- Cover for a barcode reader on top of a robot's control cabinet, in plain view and within reach of passers-by.
- Datum: centre of the cover's four screw holes, on the upper face of the 4 mm steel top; y towards the cart.
- Reader: 52 mm wide, from y −10 to 35, 27 mm high. Its lens is 40 mm wide, from 8 to 22 mm high, and reaches y 37. It looks along +y.
- The top has clearance holes at (±35, ±26) for 3.5 × 13 mm tapping screws from below.
- Free area: x ±85, y −69 to 65.
- Wiped daily with disinfectant; the reader gives off 3 W.
- Quantity: 50 a year.

Fifty covers a year don't pay for a mould, so this one is printed, in ASA, standing on its roof. That way the open side faces up and the inside needs no support. The outside does: under the first 3.5 mm of the roof's round, which leans out by more than 45° there, and in the window, whose edge would otherwise bridge 38 mm. Sand both places smooth afterwards, as they're in plain view and wiped daily.

It measures 100 × 84 × 42 mm with 3 mm walls. The upright corners have a radius of 14 mm and the roof's edge 12 mm, so a cloth passes over it and nobody catches a sleeve. The inside of the wall lies at y 39, which clears the lens by 2 mm.

The window is 44 × 18 mm, from 6 to 24 mm high: 2 mm more than the lens on every side.

Four 9 mm posts run up to the roof, which stiffens it. Their 2.8 mm holes are 12 mm deep. A 13 mm screw uses 4 mm in the steel and 9 mm in the post, so it can't bottom. No screw shows from outside.

The part in FreeCAD (millimetres):

```python
"""Reader housing."""

import FreeCAD as App
import Part
from FreeCAD import Vector

SIDES = (-1, 1)
HOUSING = (100, 84, 42)
HOUSING_SCREWS = [(a * 35, b * 26) for a in SIDES for b in SIDES]


def span(size, middle=0):
    return middle - size / 2, middle + size / 2


def block(x, y, z, r, axis=Vector(0, 0, 1)):
    """A box with the edges along the axis rounded."""
    box = Part.makeBox(x[1] - x[0], y[1] - y[0], z[1] - z[0], Vector(x[0], y[0], z[0]))
    edges = [e for e in box.Edges if abs(e.tangentAt(e.FirstParameter).dot(axis)) > 0.99]
    return box.makeFillet(r, edges)


def round_top(shape, z, r):
    return shape.makeFillet(r, [e for e in shape.Edges if abs(e.CenterOfMass.z - z) < 0.001])


def boss(d, z, at):
    return [Part.makeCylinder(d / 2, z[1] - z[0], Vector(x, y, z[0])) for x, y in at]


width, depth, height = HOUSING
housing = round_top(block(span(width), span(depth), (0, height), 14), height, 12)
room = round_top(block(span(width - 6), span(depth - 6), (0, height - 3), 11), height - 3, 9)
housing = housing.cut(room)
housing = housing.fuse(boss(9, (0, height - 2.5), HOUSING_SCREWS)).removeSplitter()
housing = housing.cut(boss(2.8, (0, 12), HOUSING_SCREWS))
window = block(span(44), (depth / 2 - 4, depth / 2), (6, 24), 3, Vector(0, 1, 0))
housing = housing.cut(window)  # the reader's window faces the cart

result = housing.removeSplitter()
Part.show(result)
```
